This single-use end of a hand pipette holds up to 200 µl and is the only thing that touches the sample. Measured from its top face, a rigid nose enters 7 mm; the nose is 4.75 mm across its end and widens 0.07 mm per mm. It must seal with under 20 N of push, and worn noses 0.1 mm slimmer must seal too. An ejector sleeve bored 6.3 mm pushes on the top face. Between uses the part hangs in a 4.7 mm hole at 9 mm pitch, with 20 mm free above the plate and 40 mm below, and must carry 60 N into it. Liquid stays 3 mm clear of the nose and visible, with level checks at 10, 50 and 100 µl. It meets ethanol, bleach and 121 °C steam. We need 200 million a year at €0.004 each.

At €0.004 there is room for one moulding and no second operation, so seal and marks come out of the tool. Clear medical polypropylene takes the steam and stretches enough to grip.

The bore matches the nose: a 5.24 mm cone at the rim, behind a flared mouth. A bead 0.03 mm high at 6.1 mm depth does the sealing, and a second at 7.9 mm serves slim noses. The wall at the upper bead is only 0.35 mm, to keep the push low; four ribs stiffen it.

A 6.5 mm lip catches the sleeve. The 5.3 mm shoulder bears on 4.7 mm² round the hole, or 13 MPa at 60 N. It sits 16.2 mm down, where the bore has narrowed enough to leave a 0.29 mm wall in the 4.5 mm neck.

At 51 mm long, 200 µl stands 5.8 mm below the nose. The marks are fine steps facing the point, so the part pulls straight out of an unsplit cavity.

The part in FreeCAD (millimetres):

```python
"""Tip. Along +z, the rim on z = 0."""

import FreeCAD as App
import Part
from FreeCAD import Vector
from math import pi, radians, sin, tan

length = 51
collar_length = 16.2
rim_d = 6.5  # a lip that gives the ejector a land all round
lip_depth = 0.4
collar_d = 6.1  # under the lip
waist_d = 5.5  # over the sealing ring, where the wall is kept thin to stretch easily
waist_round = 50  # blends the collar's two tapers
shoulder_d = 5.3  # full between the ribs, to bear the mounting thrust all round
neck_d = 4.5  # hangs in the 4.7 hole
neck_round = 0.08  # under the shoulder, within the neck's play in its hole
point_d = 0.9
band_length = 0.6  # neck and graduations: nearly straight bands that end in a fine step
draft = 0.6  # of lip and bands
graduations_ul = (10, 50, 100)
rib_count = 4
rib_rim_d = 7.0
rib_shoulder_d = 5.5
rib_root = 0.6
rib_depth = 0.6  # from the crest into the wall
rib_lean = 12
rib_round = 0.15
rib_end_round = 0.08
rib_blend = 0.15
socket_d = 5.24  # of the bore's cone carried up to the rim: the nose's own size there when it is 7 mm in
socket_taper = 0.07  # on the diameter
socket_depth = 10
flare_angle = 5  # a side: leads the nose in, and seats the steepest noses
flare_depth = 3
orifice_d = 0.4
ring_depths = (6.1, 7.9)  # the lower ring seals on slim or worn noses
ring_height = 0.03
ring_width = 0.6
cone_depth = collar_length + band_length
cone_taper = (neck_d - point_d) / (length - collar_length)
spare = 0.1  # length left on collar, ribs and point until they are trimmed
seam_turn = 180 / rib_count  # puts a seam between two ribs


def socket_r(depth):
    return (socket_d - socket_taper * depth) / 2


def level(microlitres):
    """Depth of the meniscus below the rim when the cone holds this volume."""
    slope = (socket_r(socket_depth) - orifice_d / 2) / (length - socket_depth)
    r = (3 * slope * microlitres / pi + (orifice_d / 2) ** 3) ** (1 / 3)
    return length - (r - orifice_d / 2) / slope


def cone_r(depth):
    return (point_d + cone_taper * (length - depth)) / 2


def rounded_wire(corners):
    """Closed wire through corners given as (point, radius); radius 0 stays sharp."""
    ends = []
    for i, (point, radius) in enumerate(corners):
        if not radius:
            ends.append((point, None, point))
            continue
        back = (corners[i - 1][0] - point).normalize()
        ahead = (corners[(i + 1) % len(corners)][0] - point).normalize()
        half = back.getAngle(ahead) / 2
        reach = radius / tan(half)
        middle = point + (back + ahead).normalize() * (radius / sin(half) - radius)
        ends.append((point + back * reach, middle, point + ahead * reach))
    edges = []
    for i, (start, middle, end) in enumerate(ends):
        if (start - ends[i - 1][2]).Length > 1e-6:
            edges.append(Part.LineSegment(ends[i - 1][2], start).toShape())
        if middle is not None:
            edges.append(Part.Arc(start, middle, end).toShape())
    return Part.Wire(edges)


def revolved(wire):
    return Part.Face(wire).revolve(Vector(0, 0, 0), Vector(0, 0, 1), 360)


# Collar, with stock for the cone
stock_top = collar_length + spare
stock_shoulder_d = shoulder_d - (waist_d - shoulder_d) * spare / (collar_length - ring_depths[0])
stock_neck_r = (neck_d + shoulder_d) / 4
tip = revolved(rounded_wire([
    (Vector(0, 0, 0), 0),
    (Vector(collar_d / 2, 0, 0), 0),
    (Vector(waist_d / 2, 0, ring_depths[0]), waist_round),
    (Vector(stock_shoulder_d / 2, 0, stock_top), 0),
    (Vector(stock_neck_r, 0, stock_top), 0),
    (Vector(stock_neck_r, 0, length + spare), 0),
    (Vector(0, 0, length + spare), 0),
]))

# Ribs, blended into the collar
rib_crest = rib_root - 2 * rib_depth * tan(radians(rib_lean))
stock_rib_d = rib_shoulder_d - (rib_rim_d - rib_shoulder_d) * spare / collar_length
sections = []
for depth, crest_d in ((0, rib_rim_d), (stock_top, stock_rib_d)):
    crest_r = crest_d / 2
    sections.append(rounded_wire([
        (Vector(-rib_root / 2, crest_r - rib_depth, depth), 0),
        (Vector(rib_root / 2, crest_r - rib_depth, depth), 0),
        (Vector(rib_crest / 2, crest_r, depth), rib_round),
        (Vector(-rib_crest / 2, crest_r, depth), rib_round),
    ]))
rib = Part.makeLoft(sections, True, True)
ribs = [rib.rotated(Vector(0, 0, 0), Vector(0, 0, 1), i * 360 / rib_count) for i in range(rib_count)]
tip = tip.fuse(ribs).removeSplitter()

# The waist parts each root in two long edges, shorter than the ribs' own edges
roots = [e for e in tip.Edges if collar_length / 4 < e.BoundBox.ZLength < collar_length * 3 / 4]
tip = tip.makeFillet(rib_blend, roots)

# Shoulder and cone, with the ribs rounded at their ends
envelope = revolved(rounded_wire([
    (Vector(0, 0, -spare), 0),
    (Vector(rib_rim_d, 0, -spare), 0),
    (Vector(rib_rim_d, 0, collar_length - rib_end_round), 0),
    (Vector(rib_shoulder_d / 2, 0, collar_length - rib_end_round), 0),
    (Vector(rib_shoulder_d / 2, 0, collar_length), rib_end_round),
    (Vector(neck_d / 2, 0, collar_length), neck_round),
    (Vector(point_d / 2, 0, length), 0),
    (Vector(0, 0, length), 0),
]))
tip = tip.common(envelope.rotated(Vector(0, 0, 0), Vector(0, 0, 1), seam_turn))

# Lip, neck and graduations
steps = (cone_depth, *map(level, graduations_ul))
bands = [(0, rim_d / 2, lip_depth)] + [(step - band_length, cone_r(step - band_length), band_length) for step in steps]
lip, *rings = [
    Part.makeCone(radius, radius - height * tan(radians(draft)), height, Vector(0, 0, depth))
    for depth, radius, height in bands
]
rings = [ring.rotated(Vector(0, 0, 0), Vector(0, 0, 1), seam_turn) for ring in rings]
tip = tip.fuse([lip] + rings).removeSplitter()

# Bore, from the flared mouth past the sealing rings to the orifice
mouth_r = socket_r(flare_depth) + flare_depth * tan(radians(flare_angle))
wall_end = Vector(socket_r(flare_depth), 0, flare_depth)
wall = Part.makePolygon([Vector(0, 0, 0), Vector(mouth_r, 0, 0), wall_end]).Edges
for depth in ring_depths:
    top, bottom = depth - ring_width / 2, depth + ring_width / 2
    ring_start = Vector(socket_r(top), 0, top)
    ring_crest = Vector(socket_r(depth) - ring_height, 0, depth)
    ring_end = Vector(socket_r(bottom), 0, bottom)
    wall.append(Part.LineSegment(wall_end, ring_start).toShape())
    wall.append(Part.Arc(ring_start, ring_crest, ring_end).toShape())
    wall_end = ring_end
wall += Part.makePolygon([
    wall_end,
    Vector(socket_r(socket_depth), 0, socket_depth),
    Vector(orifice_d / 2, 0, length),
    Vector(0, 0, length),
    Vector(0, 0, 0),
]).Edges
tip = tip.cut(revolved(Part.Wire(wall)))

result = tip
Part.show(result)
```
